Two small ball bearings sit in the bore of a housing, and a cover must hold their outer rings firmly against the shoulder behind them, against 40 N of thrust and an estimated 200 N at the stage's end stops. With the housing's end face and the screw's axis as datum, the bore is 9 mm, the outer ring begins 1 mm inside it and has a 5.9 mm bore, and the pair may be up to 0.5 mm narrower than nominal; M2 threads stand at y ±5.6, z ±4.3. A turning collar of 5.4 mm runs through the middle, a travelling nut comes within 6 mm of the end face, and a floor lies 6.5 mm below the axis; 500 covers are needed each year.

The cover must clamp rings, not the housing, even when the bearings are narrow. So its spigot is 1.6 mm long where the ring lies only 1 mm deep. The plate then stands 0.6 mm off the housing and still clamps a pair that is 0.5 mm under width.

The spigot is 8.97 mm in diameter, which centres it in the bore. Its 7.4 mm hole clears the inner rings and the turning collar, so only the outer ring is touched.

The plate measures 15 x 12.4 x 2 mm and clears the floor by 0.3 mm. With 2 mm screw heads it reaches 4.6 mm from the housing, inside the 6 mm that the nut leaves. Four M2 screws at 0.1 N m pull with about 250 N each, well above the stop load.

It is milled from 6061-T6, with spigot, outline and holes in one set-up.

The part in CadQuery (millimetres):

```python
"""Retainer. Its origin is on the screw's axis, at the plate's outer face, 2.6 mm outside the housing's end face; z points into the bore, and x is vertical, the brief's z."""

import cadquery as cq

FIT_PLAY = 0.03  # of the spigot in the bore, on the diameter
CLEARANCE = {2: 2.2, 2.5: 2.7, 3: 3.4}
BLOCK_X = 7
NECK_W = 15
SEAT_DEPTH = 9
SHOULDER_BORE = 7.4
BEARING_D = 9
BEARING_W = 4
STACK_X = BLOCK_X + SEAT_DEPTH
BEARINGS_X = [STACK_X - k * BEARING_W for k in (2, 1)]
RETAINER_H, RETAINER_T, RETAINER_R, RETAINER_GAP = 12.4, 2, 1.9, 0.6
SPIGOT_D, SPIGOT_L = BEARING_D - FIT_PLAY, BEARINGS_X[0] - BLOCK_X + RETAINER_GAP
RETAINER_SCREWS = [(u * (NECK_W / 2 - RETAINER_R), v * (RETAINER_H / 2 - RETAINER_R)) for u, v in ((1, 1), (1, -1), (-1, -1), (-1, 1))]

retainer = (
    cq.Workplane("XY")
    .rect(RETAINER_H, NECK_W)
    .extrude(RETAINER_T)
    .edges("|Z")
    .fillet(RETAINER_R)
    .faces(">Z")
    .workplane(origin=(0, 0, 0))
    .pushPoints([(z, y) for y, z in RETAINER_SCREWS])
    .hole(CLEARANCE[2])
    .faces(">Z")
    .workplane(origin=(0, 0, 0))
    .circle(SPIGOT_D / 2)
    .extrude(SPIGOT_L)
    .faces(">Z")
    .workplane(origin=(0, 0, 0))
    .hole(SHOULDER_BORE)
)

result = retainer
```
